This plate joins a phone holder to the tilt arm of an inspection crawler, and cools a 6 W ring light, 60 mm outside and 45 inside, taped to its front. From the ring's centre, the arm is a bar 13 mm high at y -52, touching the back from the plate's left edge to x -14.5, with M4 threads at x -31 and -21.5. The phone carrier behind has an M4 thread at the centre and M2 threads at x ±6, y -33.5, -43.5 and -53.5. Stay right of x -39, where the arm's screw heads turn, and below y 39, where the camera looks out. The phone's middle is at y 16.5, and the servo can stall at 2.4 N m about y -52. In air of 35 °C the ring may reach 85 °C. 100 a year, used dry.

Heat picks the material. The ring's own 1,240 mm² can't shed 6 W, so the plate must spread it: aluminium 6061-T6, laser-cut flat and anodised black.

At 75 x 92 mm it offers about 6,800 mm² a face. The carrier and the phone cover the back, so with the arm I estimate 0.12 to 0.2 W/K, 30 to 50 K over the air and 65 to 85 °C at the ring; that is to be measured. The top ends at y 33, 6 mm under the camera's view, and the left edge at x -37.5 clears the screw heads.

Strength sets the thickness. At a stall about 2.2 N m reaches the bar's upper edge, where the plate is held over 23 mm: 6 x 2,200 / (23 x 2.28²) = 110 MPa, against 240 at yield.

The lower left corner stays square, to lie on the whole bar. The other corners are rounded, 11 mm at the top and 6 below. Holes are 4.5 mm for M4 and 2.4 for M2.

CAD program (build123d, mm):

```python
"""Phone plate. Spreads the ring light's heat over the whole mount, and leads it into the tilt arm."""

from build123d import *

CLEAR = {2: 2.4, 3: 3.4, 4: 4.5}
SIDES = (-1, 1)
ARM_SCREW_XS = (-4.5, 5)
RING_X, RING_UP = 26.5, 52
PHONE_PLATE_W, PHONE_PLATE_TOP, PHONE_PLATE_BOTTOM = 75, 33, -59
PHONE_PLATE_T = 2.28
TOP_CORNER, LOW_CORNER = 11, 6
ARM_HOLES = [(x - RING_X, -RING_UP) for x in ARM_SCREW_XS]
CLAMP_HOLES = [(s * 6, -33.5 - k * 10) for s in SIDES for k in range(3)]


def phone_plate_outline():
    with BuildSketch() as outline:
        with Locations((0, PHONE_PLATE_BOTTOM)):
            Rectangle(PHONE_PLATE_W, PHONE_PLATE_TOP - PHONE_PLATE_BOTTOM, align=(Align.CENTER, Align.MIN))
        fillet(outline.vertices().group_by(Axis.Y)[-1], TOP_CORNER)
        fillet(outline.vertices().group_by(Axis.Y)[0].sort_by(Axis.X)[-1], LOW_CORNER)
    return outline.sketch


thickness = PHONE_PLATE_T
middle_hole = CLEAR[4]

with BuildPart() as sheet:
    extrude(phone_plate_outline(), thickness)
    Hole(middle_hole / 2)
    with Locations(*ARM_HOLES):
        Hole(CLEAR[4] / 2)
    with Locations(*CLAMP_HOLES):
        Hole(CLEAR[2] / 2)

result = sheet.part
```
